The counterweight of a hoisted tool is a welded stack that rolls between two tracks. This is its middle layer, and it has to bring the stack to its 162 kg. The other pieces weigh about 107 kg, so aim for 54 to 56 kg. Five a year.

Datum is the rear edge and top face of the base below it.
- The base is 648 mm wide and runs 341 mm forward.
- The block above is 530 mm wide. Its underside is 25 mm over datum, and its rear edge lies 7 mm behind the base's.
- The tracks' inner walls are 680 mm apart, and their tops lie 3 mm below datum; don't reach over them.
- Keeper strips along those walls stand 652 mm apart, with their tops 4.5 mm below datum. The base runs between them.
- Forward, there is room to 450 mm. A frame tie passes 3 mm below datum there.
- To the rear, keep within 10 mm, since buffers project 20 mm.

It carries its own weight, the 62 kg welded on top of it, and the welds' pull. The drive belt also pulls the stack from above, with 0.9 kN when its torque limiter slips. Operators may touch its edges.

The gap fixes the thickness at 25 mm, so mass has to come from the plan size. A rectangle of 662 × 420 mm in S235 gives 662 × 420 × 25 × 7.85e-6 = 54.6 kg.

The width stays 9 mm short of each track. It also puts 7 mm beyond the base on each side and 66 mm beyond the block, so there is a corner for a fillet weld above. Below, the keeper strips stand 2 mm from the base's sides and 4.5 mm down, so a fillet of 6.5 mm leg would touch them. There the plate is welded along the base's front and rear edges only, with 6 mm fillets that stop short of the buffers.

The rear edge lies flush with the block's, 7 mm behind the base, and the buffers still touch first. The front edge reaches 413 mm ahead of datum, over the frame tie where the base can't go.

Stress plays no part, so plain S235 plate, plasma cut, is enough. At over 50 kg it is too large to tumble. Its edges are ground instead, with a 0.5 mm chamfer and 8 mm corners, because hands come near it.

The part in CadQuery (millimetres):

```python
"""Weight plate. y runs rearward, and z up from mid-thickness; the brief's datum lies at y = 1153, z = -12.5."""

import cadquery as cq

WEIGHT_REAR = 1160
STEP_W = 662
STEP_T = 25
STEP_FRONT = 740
EDGE_BREAK = 0.5

# Too large for the tumbler, it has its cut edges chamfered.
result = (
    cq.Workplane("XY")
    .center(0, (STEP_FRONT + WEIGHT_REAR) / 2)
    .box(STEP_W, WEIGHT_REAR - STEP_FRONT, STEP_T)
    .edges("|Z")
    .fillet(8)
    .faces("|Z")
    .edges()
    .chamfer(EDGE_BREAK)
)
```
